A robot's lidar looks out through a slot between its base and the pedestal above. The part wanted here covers that slot, closes it at the back and carries the pedestal's front cover.

Heights are from the deck's top, distances from the robot's upright axis.

- The slot must stay open 26 mm high over the whole front half.
- The lidar stands 178 mm ahead and is 23 mm high.
- Two 20 mm square steel posts stand 65 mm to each side, their front faces 75 mm ahead. Each has a pilot hole for a 4.2 mm tapping screw at height 12.
- The deck has an opening round the posts, 154 mm wide and open to the rear.
- The front cover, about 1 kg, stands on the part; its foot has a radius of 195 mm.
- The rear cover begins at the middle plane and reaches down to the deck.
- 300 a year, indoors.

One piece of sheet can be both roof and back wall. I cut it by laser from 1.5 mm 5052 aluminium, which bends well to a tight radius, and fold five flanges down from a half-disc.

The plate's underside lies at 26 mm, 3 mm above the lidar. Its 195.5 mm radius follows the cover's foot to about half a millimetre. The cover is bonded to it, and the two go on as one. The plate's round rim stays bare at the slot, where a hand can meet it, and the laser leaves its two edges sharp. Both have a 0.3 mm chamfer. The flat on top still ends at a radius of 195.2 mm, 0.2 mm outside the cover's foot.

A cut-out 160 mm wide lets the plate pass round the posts. The front flange, 152 mm wide, lies flat against their front faces and takes the two screws through 4.5 mm holes. Two flanges along the cut-out's sides, 42 mm long, and two along the middle plane, 110 mm long, close most of the rest of the back. All reach 25.5 mm below the plate, which leaves 0.5 mm over the deck, so the roof hangs on the posts and does not rub on the base cover. The flanges also stiffen the inner edges.

The model, in CadQuery:

```python
"""Slot roof. Roofs the lidar's slot; its flanges close the slot's back round the frame.

The origin lies on the robot's axis at the plate's underside, 26 over the deck's top; the robot faces -Y.
SLOT_TOP and ROOF_SCREW_Z are heights from the floor, from which the deck's top is at 260.
"""

import math

import cadquery as cq

CLEAR = {3: 3.4, 4: 4.5, 5: 5.5, 6: 6.6, 8: 9}  # ISO 273 medium
SIDES = (1, -1)  # the robot's left, then its right
EDGE_BREAK = 0.3  # chamfer on laser-cut edges that a hand meets
SLOT_TOP, ROOF_T = 286, 1.5
DECK_HOLE = 154
TUBE = 20
POST_X = 65
ROOF_SCREW_Z = 272
ROOF_R = 195.5
ROOF_LEG = 24


def flange(point, outward, t, width, leg):
    """A downward flange on a sheet's edge, with an inside radius of t."""
    normal = cq.Vector(*outward).cross(cq.Vector(0, 0, 1))
    c = math.sqrt(0.5)
    return (
        cq.Workplane(cq.Plane(origin=point, xDir=outward, normal=normal))
        .moveTo(0, t)
        .threePointArc((2 * t * c, 2 * t * c - t), (2 * t, -t))
        .lineTo(2 * t, -t - leg)
        .lineTo(t, -t - leg)
        .lineTo(t, -t)
        .threePointArc((t * c, t * c - t), (0, 0))
        .close()
        .extrude(width / 2, both=True)
    )


t, front, flank, back = ROOF_T, -POST_X - TUBE / 2 - 2 * ROOF_T, DECK_HOLE / 2 + 2 * ROOF_T, -0.5 - 2 * ROOF_T
corner = math.sqrt(ROOF_R**2 - back**2)
roof = (
    cq.Workplane("XY")
    .moveTo(-corner, back)
    .threePointArc((0, -ROOF_R), (corner, back))
    .lineTo(flank, back)
    .lineTo(flank, front)
    .lineTo(-flank, front)
    .lineTo(-flank, back)
    .close()
    .extrude(t)
    .edges("%CIRCLE")
    .chamfer(EDGE_BREAK)  # the rim, bare at the slot
)
roof = roof.union(flange((0, front, 0), (0, 1, 0), t, DECK_HOLE - 2, ROOF_LEG))
for s in SIDES:
    roof = roof.union(flange((s * flank, -27, 0), (-s, 0, 0), t, 42, ROOF_LEG))
    roof = roof.union(flange((s * 137, back, 0), (0, 1, 0), t, 110, ROOF_LEG))
holes = (
    cq.Workplane("XZ", origin=(0, front, ROOF_SCREW_Z - SLOT_TOP))
    .pushPoints([(s * POST_X, 0) for s in SIDES])
    .circle(CLEAR[4] / 2)
    .extrude(-4)
)

result = roof.cut(holes)
```
